- Four of these hold a patrol robot's middle plate above the two steel bridges that carry its castors.
- Datum: the bridge's top face. The plate's underside lies 89 mm above it, parallel.
- The bridge is 4 mm thick and the plate 6 mm. Each has a 9 mm clearance hole on the post's axis, open to a screw from its far side.
- The posts stand on a rectangle of 256 x 196 mm.
- Load: 700 N along each post, which is half of the 68 kg robot with a shock factor of two. Braking adds about 35 N sideways.
- Dry indoor rooms.
- 480 a year.

The post has to set an 89 mm distance and give both plates a square seat. Strength hardly matters: at the threaded ends a 22 mm bar keeps 330 mm² round an M8 hole, so 700 N makes about 2 MPa.

The diameter serves the seat instead. After the 0.5 mm chamfers, a 21 mm face surrounds the plate's 9 mm hole and leaves a ring 6 mm wide to clamp on.

I turn it from bright aluminium bar, faced to length and tapped M8 at both ends. An M8 x 20 screw reaches 16 mm in through the bridge and 14 mm through the plate. The threads are 18 mm deep, with the drill running 5 mm further, so neither screw bottoms. Both ends are alike, and the post cannot be fitted upside down.

The part in FreeCAD (millimetres):

```python
"""Post."""

import FreeCAD as App
import Part
from FreeCAD import Vector

MIDDLE_Z = 176
BRIDGE_T = 4
CASTOR_H = 83
POST_D = 22
POST_L = MIDDLE_Z - CASTOR_H - BRIDGE_T
LEAD_IN = 0.5


def bore(shape, places, d, depth):
    """Round holes that go down from the places."""
    return shape.cut([Part.makeCylinder(d / 2, depth, p, down) for p, down in places])


def pillar(d, length, depth):
    """A bar with an M8 thread in each end."""
    c, core = LEAD_IN, 8 - 1.2
    bar = Part.makeCylinder(d / 2, length)
    bar = bar.makeChamfer(c, [e for e in bar.Edges if isinstance(e.Curve, Part.Circle)])
    ends = [(Vector(0, 0, 0), Vector(0, 0, 1)), (Vector(0, 0, length), Vector(0, 0, -1))]
    bar = bore(bar, ends, 8, depth)
    bar = bore(bar, ends, core, depth + 5)
    return bar


POST_THREAD = 18


def make_post():
    return pillar(POST_D, POST_L, POST_THREAD)


result = make_post()
Part.show(result)
```
